A steered drive wheel needs one piece that stops it mechanically and marks its straight-ahead position. It turns with the upright traction motor through ±90°, and must stop at ±95°.

Take angles from the truck's right, anticlockwise from above, with the wheel straight ahead. Heights are from the top of the motor's flange.

- Motor: body 136 mm, flange 168 mm, four M8 screws on a 152 mm circle at 45°, 135°, 225° and 315°. Its terminal box stands out to radius 104 at 270°, from 108 mm up. The motor is already in place when this piece goes on.
- Fixed stop blocks at 30° and 150°: radius 113 to 143, 50 mm wide, from −17 to +18 mm.
- An inductive switch, range 4 mm, looks inward from the 30° block. Its face is at radius 112, height 3 mm.

The steering can push with 400 N m. 300 a year.

One flat piece does both jobs: a half ring for the switch and a lug for the stops. It is laser cut from 6 mm S355.

The half ring runs from −150° to 30° at radius 110, 2 mm from the switch. Its end passes the switch exactly at straight ahead, and the rim then covers it all the way to one lock. The controller therefore knows which side it is on as well as where zero is. A full ring could not be lowered past the terminal box. The half ring slides on from the side, with 69 mm inner radius round the motor body's 68 mm, and sits under two of the motor's own screws.

The lug points to 270°. Its flanks are angled to lie flat on a block's side at 95°. There 400 N m / 0.1265 m = 3.2 kN presses on 27 x 6 mm, which is 20 MPa.

CAD program (FreeCAD, mm):

```python
"""Steering cam."""

import math
import FreeCAD as App
import Part
from FreeCAD import Vector

STEER_STOP, STOP_BLOCK_ANGLE, STOP_BLOCK_R = 95, 30, 128
STOP_BLOCK = (30, 50, 35)
CAM_T = 6
CAM_RADII = (69, 110)
CLEAR = {3: 3.4, 4: 4.5, 5: 5.5, 6: 6.6, 8: 9, 10: 11, 12: 13.5}


def polar(radius, count, start=0):
    return [Vector(radius * math.cos(a), radius * math.sin(a), 0) for a in (math.radians(start + 360 * k / count) for k in range(count))]


def symmetric(points):
    """A closed outline from its right half."""
    return [*points, *(Vector(-p.x, p.y, 0) for p in reversed(points))]


def swung(points, angle):
    """The points, turned about the origin."""
    turn = App.Rotation(Vector(0, 0, 1), angle)
    return [turn.multVec(Vector(*p)) for p in points]


MOTOR_BOLTS = polar(76, 4, 45)


def outline(points):
    """A polygon."""
    return Part.Face(Part.makePolygon([*points, points[0]]))


def holes(points, d):
    return [Part.makeCylinder(d / 2, CAM_T, p) for p in points]


def make_steering_cam():
    """Turns with the motor. Its lug meets a stop block 5 degrees past each end of the steering's range; its rim covers the switch from straight ahead to one lock."""
    (inner, outer), (depth, width, _) = CAM_RADII, STOP_BLOCK
    flank = swung([(outer - 15, -width / 2, 0), (STOP_BLOCK_R + depth / 2 - 3, -width / 2, 0)], STOP_BLOCK_ANGLE - STEER_STOP)

    a, b, c = swung([(-outer, 0, 0), (0, -outer, 0), (outer, 0, 0)], STOP_BLOCK_ANGLE)
    d, e, f = swung([(inner, 0, 0), (0, -inner, 0), (-inner, 0, 0)], STOP_BLOCK_ANGLE)
    rim = Part.Face(Part.Wire([
        Part.Arc(a, b, c).toShape(),
        Part.LineSegment(c, d).toShape(),
        Part.Arc(d, e, f).toShape(),
        Part.LineSegment(f, a).toShape(),
    ]))

    up = Vector(0, 0, CAM_T)
    lug = outline(symmetric(flank)[::-1]).extrude(up)
    cam = rim.extrude(up).fuse(lug).removeSplitter()
    for hole in holes(MOTOR_BOLTS[2:], CLEAR[8]):
        cam = cam.cut(hole)
    return cam


result = make_steering_cam()
Part.show(result)
```
